When a robotic arm is parked, its elbow lies in a soft pad at the end of an outrigger. This part holds the pad up and ties it to the outrigger.

The datum is a point on the outrigger's top face; x runs along the outrigger, y across it.

- M5 threads in the outrigger at (0, −20), (49, 21) and (−49, 21), used with 10 mm washers.
- Behind y = 14 the outrigger's face reaches 61 mm to either side, and it ends at y = 33. In front it is narrower.
- The pad's base, 41 × 32 mm, is centred on the datum and lies 19 mm above the face. It has M4 threads at (±11, 2), open downward, and a 12 mm scallop all the way up its front, about (0, −20), which lets the front outrigger screw and its key past.
- The pad must come off and on again in the same place with its foot.
- Load: 30 N down at x = 15, with knocks from the side.
- Two a year.

The pad's threads open downward, so its screws must come from below and end flush with the underside. Two counterbores, 8 mm wide and 4.5 mm deep, hide the M4 heads and leave 14.5 mm of block above them.

The piece is a 41 × 32 mm block, 19 mm high, on a 4.5 mm flange, milled from one billet of 6061-T6. The flange is a blunt triangle that just takes in the three outrigger screws. These stand 98 mm apart at the back, so a sideways knock doesn't rock it.

Blends of R5.5 join block and flange all round and are cut in the same setup.

The front screw sits only 4 mm from the block, closer than its washer allows. A 12 mm scallop cut down to the flange gives washer and head their room, and takes 2 mm out of the block's front.

The M5 screws have 0.25 mm of play all round in their 5.5 mm holes, so on its screws alone the foot could land 0.5 mm from where it was. Two 4 × 12 mm dowels at (±36, 21) bring it back to within 0.03 mm. They are pressed 8 mm deep into the outrigger and end 0.5 mm below the flange's top.

The outrigger's designer is asked for the dowels' two holes, 3.98 mm wide and 8 mm deep, to be made at fitting. With the foot screwed down in its place, they are drilled and reamed through flange and outrigger together; the foot is then taken off and its own holes are opened to 4.03 mm. From then on, foot and outrigger stay a pair.

The model, in CadQuery:

```python
"""Short cradle foot."""

import math
import cadquery as cq

CLEAR = {1.6: 1.8, 2: 2.2, 2.5: 2.7, 3: 3.4, 4: 4.5, 5: 5.5, 6: 6.6, 8: 9}  # ISO 273
COUNTERBORE = {4: (8, 4.5), 5: (10, 5.5), 6: (11, 6.5), 8: (15, 9)}
SHORT_BLOCK = (41, 32, 19)
SHORT_T = 4.5
SHORT_BLEND = 5.5
SHORT_OUTLINE = ((12, -37), (59, 14), (59, 30), (-59, 30), (-59, 14), (-12, -37))
SHORT_SCREWS, SHORT_SCALLOP, SHORT_PAD_SCREWS = ((0, -20), (49, 21), (-49, 21)), 12, ((-11, 2), (11, 2))
SHORT_DOWELS, DOWEL_D = ((36, 21), (-36, 21)), 4
DOWEL_ROOM = 0.03  # the foot goes over pressed dowels, with holes that are reamed this much over


def blended_block(plane, across):
    """The block's profile with a blend at each side, extruded both ways."""
    (w, _, h), r = SHORT_BLOCK, SHORT_BLEND
    a = across / 2
    m = r * (1 - math.sqrt(0.5))
    return (
        cq.Workplane(plane)
        .moveTo(-a - r, 0)
        .lineTo(a + r, 0)
        .lineTo(a + r, SHORT_T)
        .threePointArc((a + m, SHORT_T + m), (a, SHORT_T + r))
        .lineTo(a, h)
        .lineTo(-a, h)
        .lineTo(-a, SHORT_T + r)
        .threePointArc((-a - m, SHORT_T + m), (-a - r, SHORT_T))
        .close()
        .extrude(w, both=True)
    )


def make_short_foot():
    w, depth, h = SHORT_BLOCK
    top = cq.Workplane("XY", origin=(0, 0, SHORT_T))
    bottom = cq.Workplane(cq.Plane(origin=(0, 0, 0), xDir=(1, 0, 0), normal=(0, 0, -1)))

    block = blended_block("XZ", w).intersect(blended_block("YZ", depth))  # blends all round the block
    foot = cq.Workplane("XY").polyline(SHORT_OUTLINE).close().extrude(SHORT_T).union(block)
    foot = foot.cut(top.center(*SHORT_SCREWS[0]).circle(SHORT_SCALLOP / 2).extrude(h))  # room for the front screw

    # outrigger screws
    foot = foot.copyWorkplane(top).pushPoints(SHORT_SCREWS).hole(CLEAR[5], SHORT_T)
    # pad screws, sunk from below, where y is reversed
    foot = (
        foot.copyWorkplane(bottom)
        .pushPoints([(x, -y) for x, y in SHORT_PAD_SCREWS])
        .cboreHole(CLEAR[4], *COUNTERBORE[4], h)
    )
    # outrigger dowels, first reamed to 3.98 together with the outrigger
    return foot.copyWorkplane(top).pushPoints(SHORT_DOWELS).hole(DOWEL_D + DOWEL_ROOM, SHORT_T)


result = make_short_foot()
```
